Between a robot's steel top plate and the slewing ring that turns it, a gap of 4 mm has to be filled. The slewing ring's outer race turns with the plate. Its flat top runs from 388 mm diameter out to the gear tips at 450 mm, and has twelve M8 threads evenly spaced on a 414 mm circle, through which the plate is bolted down. A load of about 10 kN rests on the joint and turning torque peaks at 690 N m. Dust falls from the racks above. 300 a year are wanted.

The load needs an even seat all the way round, so I fill the gap with one ring instead of twelve loose washers, which would also be easy to lose in assembly. It is laser cut from 4 mm S355, so the sheet's own thickness sets the gap.

The bore is 390 mm, 1 mm outside the edge of the race all round. The outside is 450 mm, equal to the gear's tips, so the ring bears on the race's top right out to its edge. Falling dust doesn't call for it: the top plate, 904 by 800 mm, already covers the teeth from above. Pressure is tiny: 10 kN over about 39,000 mm² is 0.26 MPa. Twelve 9 mm holes pass the M8 screws, whose clamping carries the torque by friction.

The rim is plain. Lugs on it would meet no need: the screws place and hold the ring, and nothing would engage them. Bevelling them would only add milling to a ring that the laser otherwise finishes. The ring is powder coated with its seats masked, so paint does not settle under the screws.

The part in CadQuery (millimetres):

```python
"""Spacer ring. It fills the gap between the slewing ring's outer race and the top plate."""

import cadquery as cq

CLEARANCE = {3: 3.4, 4: 4.5, 5: 5.5, 6: 6.6, 8: 9, 10: 11}  # ISO 273
MODULE = 2.5
RING_TEETH = 178
SPACER_T = 4
RING_RACE = 388
OUTER_PCD = 414
RING_BOLTS = 12
RING_D = MODULE * (RING_TEETH + 2)


result = (
    cq.Workplane("XY")
    .circle(RING_D / 2)
    .circle(RING_RACE / 2 + 1)
    .polarArray(OUTER_PCD / 2, 0, 360, RING_BOLTS)
    .circle(CLEARANCE[8] / 2)
    .extrude(SPACER_T)
)
```
